- Presses a filled bag down onto a gripper's fingers, so that it can't slide while the robot swings.
- Two guided air cylinders carry it, 450 mm apart along the bag. Datum: the underside of their end plates. Each plate is 110 × 44 mm, with two M8 threads 40 mm apart across the bag.
- Each cylinder presses with 322 N. A lumpy bag may push back at one place, midway between them.
- Bags are up to 750 × 440 mm, and woven; nothing sharp may touch them.
- With the pad raised, other cylinders pass 30 mm above the datum. Posts leave 340 mm of width.
- It moves up and down 400 times an hour, so it should be light.
- One per gripper, 300 a year.

A flat sheet would be the lightest pad, but 644 N midway between the cylinders would bend a 4 mm sheet by about 15 mm. Folding up both long edges cures that. The channel is some 28 times as stiff, bends about 0.5 mm and sees 72 N m / 1,500 mm³ = 48 MPa.

The edges stand 22 above the datum, which keeps them under the cylinders that pass at 30. They point away from the bag, so along both sides it meets a rounded bend. The two cut ends still press on a long bag and must be deburred.

The pad is 660 long and 220 wide: most of the longest bag, and well clear of the posts. It is cut by laser from 5052-H32, which takes the 6 mm inner bend radius without cracking, and is left bare.

Four 9 mm holes match the cylinders' plates. Low, rounded screw heads go in from below, as they press into the bag.

The part in build123d (millimetres):

```python
"""Top pad, modelled standing on one of its folded edges: the brief's datum is the plane x = 22, up is toward -x, and Y runs along the bag."""

import math
from collections import namedtuple
from build123d import *

def polar(r, angle, about=(0, 0)):
    return (about[0] + r * math.cos(math.radians(angle)), about[1] + r * math.sin(math.radians(angle)))


def shifted(p, by, angle=0):
    """The point p, turned by angle about the origin and then moved."""
    return polar(p[1], angle + 90, polar(p[0], angle, by))


def around(points, centres, angle=0):
    return [shifted(p, c, angle) for c in centres for p in points]


def spot(side, level, p):
    """The point at that level of the side's axis; p holds the two other coordinates, in the order x, y, z."""
    k = "XYZ".index(side[1])
    return (*p[:k], level, *p[k:])


def on(side, level, p=(0, 0)):
    """A place on a face that looks toward that side, with its z pointing out."""
    return Plane(spot(side, level, p), (0, 1, 0) if side[1] == "X" else (1, 0, 0), spot(side, int(side[0] + "1"), (0, 0))).location


Hub = namedtuple("Hub", "x y r")
AXIS = [(0, 0)]
Facing = namedtuple("Facing", "side level size at high corner", defaults=(AXIS, 8, 11))
Bore = namedtuple("Bore", "side level d depth at", defaults=(AXIS,))
Seat = namedtuple("Seat", "side level d depth at", defaults=(AXIS,))  # a bore to H7, with a lead-in
Drill = namedtuple("Drill", "side level d depth at", defaults=(AXIS,))
Sink = namedtuple("Sink", "side level d depth at", defaults=(AXIS,))  # ends in the drill's point
Tap = namedtuple("Tap", "side level d depth at through", defaults=(AXIS, False))


class Pinhole(Seat):
    """A blind seat that is drilled and reamed in a jig, and ends in the drill's point."""


LEAD_IN = 0.8
PITCH = {3: 0.5, 4: 0.7, 5: 0.8, 6: 1, 8: 1.25, 10: 1.5, 12: 1.75, 16: 2, 20: 2.5, 24: 3}
BEAM_Y = 225
PAD_HOLES = [(-20, 0), (20, 0)]
Folded = namedtuple("Folded", "thick wide legs turns holes")
TOP_PAD = Folded(4, 660, (24, 216, 24), (90, 90), [(1, 108 + a, b, 9) for a, b in around(PAD_HOLES, [(0, -BEAM_Y), (0, BEAM_Y)])])


def outline(nodes):
    """A face through nodes, anticlockwise: (x, y, r) is a corner rounded to r, a Hub a circle that the edge wraps."""
    count = len(nodes)
    centres = [Vector(n[0], n[1]) for n in nodes]
    wraps = [n[2] if isinstance(n, Hub) else 0 for n in nodes]
    lines = []
    for k in range(count):
        m = (k + 1) % count
        span = centres[m] - centres[k]
        out = span.normalized().rotate(Axis.Z, -math.degrees(math.acos((wraps[k] - wraps[m]) / span.length)))
        lines.append([centres[k] + out * wraps[k], centres[m] + out * wraps[m]])
    ways = [(b - a).normalized() for a, b in lines]
    arcs = []
    for k, node in enumerate(nodes):
        turn = math.atan2(ways[k - 1].cross(ways[k]).Z, ways[k - 1].dot(ways[k]))
        if not wraps[k]:
            back = node[2] * math.tan(abs(turn) / 2)
            lines[k - 1][1], lines[k][0] = centres[k] - ways[k - 1] * back, centres[k] + ways[k] * back
        if node[2]:
            arcs.append(Edge.make_tangent_arc(lines[k - 1][1], ways[k - 1], lines[k][0]))
    face = Face(Wire(arcs + [Edge.make_line(a, b) for a, b in lines]))
    return face if face.normal_at().Z > 0 else -face


def box_nodes(x0, x1, y0, y1, r):
    return [(x0, y0, r), (x1, y0, r), (x1, y1, r), (x0, y1, r)]


def spun(points):
    """A solid of revolution about Z through (radius, z) points."""
    return Solid.revolve(Face(Wire.make_polygon([(r, 0, z) for r, z in points])), 360, Axis.Z)


def cutter(cut):
    """What one machined feature takes away: its mouth is at z = 0, and the tool comes from +z."""
    if isinstance(cut, Facing):
        if isinstance(cut.size, tuple):
            w, h = cut.size
            return Solid.extrude(outline(box_nodes(-w / 2, w / 2, -h / 2, h / 2, cut.corner)), (0, 0, cut.high))
        return Solid.make_cylinder(cut.size / 2, cut.high)
    r = cut.d / 2
    if isinstance(cut, Tap) and not cut.through:
        core, end = r - PITCH[cut.d] / 2, cut.depth + 3 * PITCH[cut.d]
        return spun([(0, 0), (r, 0), (r, -cut.depth), (core, -cut.depth), (core, -end), (0, -end - 0.36 * core)])
    if isinstance(cut, Seat):
        return spun([(0, 0), (r + LEAD_IN, 0), (r, -LEAD_IN), (r, -cut.depth), (0, -cut.depth - 0.6 * r * isinstance(cut, Pinhole))])
    return spun([(0, 0), (r, 0), (r, -cut.depth), (0, -cut.depth - 0.6 * r * isinstance(cut, Sink))])


def machine(cuts):
    """Takes the listed faces, bores and holes out of the part that is being built."""
    for kind in (Facing, Seat, Bore, Sink, Drill, Tap):
        tools = [on(cut.side, cut.level, p) * cutter(cut) for cut in cuts if isinstance(cut, kind) for p in cut.at]
        if tools:
            add(tools, mode=Mode.SUBTRACT)


sheet = TOP_PAD
cuts = ()

t, inner = sheet.thick, 1.5 * sheet.thick
angles = [sum(sheet.turns[:k]) for k in range(len(sheet.legs))]
knees = [(0, t / 2)]
for leg, angle in zip(sheet.legs, angles):
    knees.append(polar(leg, angle, knees[-1]))

def skin(side):
    bends = [(*polar(t / math.sqrt(2), angle + turn / 2 + 90 * side, knee), inner + t * (turn * side < 0)) for knee, angle, turn in zip(knees[1:], angles, sheet.turns)]
    return [(*polar(t / 2, 90 * side, knees[0]), 0), *bends, (*polar(t / 2, angles[-1] + 90 * side, knees[-1]), 0)]

with BuildPart() as part:
    extrude(Plane.XZ * outline(skin(-1) + skin(1)[::-1]), sheet.wide / 2, both=True)
    for leg, along, across, d in sheet.holes:
        x, z = polar(along, angles[leg], knees[leg])
        with Locations(Pos(x, across, z) * Rot(0, -angles[leg], 0)):
            Cylinder(d / 2, 2 * t, mode=Mode.SUBTRACT)
    machine(cuts)

result = part.part
```
